- Backs a fibre ferrule inside an optical port and holds its two guide pins; the ferrule is pressed against it with 11.8 N.
- Datum: the optical axis, y across, z up. The part is dropped in from above after ferrule, pins and fibres are in place.
- Ferrule flange: 7 wide, 3 high.
- Pins: 0.698 in diameter, at y ±2.3, each with a neck 0.4 in diameter and 0.35 long, which starts 0.05 inside the flange's rear face.
- Fibre ribbon: 3.1 wide, 0.3 thick, leaves along the axis.
- Slot in the port: 7.4 wide, 0.325 left behind the flange. Port walls support the part beyond z ±1.6.
- Housing floor at z -2.7, lid at z 3.2.
- 200,000 a year, 0 to 70 C.

With 0.325 mm of slot and 0.35 of neck, the part has to be a thin plate. I blank it from 0.3 mm stainless 304, 7.2 wide and 5.8 high. It stands on the housing floor, and the lid, 0.1 above it, keeps it in.

Three slots open downward, so it straddles the ribbon and both pins as it drops. The pin slots are 0.45 wide: they pass the 0.4 neck and catch the full pin on both sides. The ribbon slot is 3.3 wide.

At the axis 3.0 mm of steel is left across. Spread over the flange and carried by walls 3.2 apart, 11.8 N bends it with 5 N·mm, and 5/(3.0 x 0.3²/6) is about 110 MPa, roughly half of yield. The narrowest web is 0.425 mm, wide enough to punch in this strip. Corners of 0.3 radius help it into the slot.

The part in OpenSCAD (millimetres):

```openscad
// Pin keeper. Drops into the port's slot, backs the ferrule and holds the guide pins by their necks.
//
// Drawn flat: x runs across, y up and z through the thickness; the optical axis is at x = 0, y = 3.6 (PORT_Z).

$fn = 96;

PLAY = 0.1;
BAND_Z = 6.8;
CHAMBER_Z = 0.9;
PORT_Z = 3.6;
MT_FLANGE_W = 7;
PIN_PITCH = 4.6;
PIN_NECK = 0.4;
RIBBON_W = 3.1;
RIBBON_T = 0.3;
KEEPER_T = 0.3;
KEEPER_Y = MT_FLANGE_W / 2 + PLAY;
KEEPER_R = 0.3;
KEEPER_TOP = BAND_Z - PLAY;
PIN_SLOT_Z = PORT_Z + PLAY;
PIN_SLOT = PIN_NECK + PLAY / 2;
RIBBON_SLOT = RIBBON_W + 2 * PLAY;
RIBBON_SLOT_Z = PORT_Z + RIBBON_T;


module outline() {
    translate([0, (CHAMBER_Z + KEEPER_TOP) / 2])
        offset(r = KEEPER_R)
            offset(delta = -KEEPER_R)
                square([2 * KEEPER_Y, KEEPER_TOP - CHAMBER_Z], center = true);
}

module ribbon_slot() {
    translate([-RIBBON_SLOT / 2, 0])
        square([RIBBON_SLOT, RIBBON_SLOT_Z]);
}

module pin_slots() {
    for (x = [-PIN_PITCH / 2, PIN_PITCH / 2])
        hull()
            for (y = [0, PIN_SLOT_Z])
                translate([x, y])
                    circle(d = PIN_SLOT);
}

module keeper() {
    linear_extrude(height = KEEPER_T)
        difference() {
            outline();
            ribbon_slot();
            pin_slots();
        }
}

keeper();
```
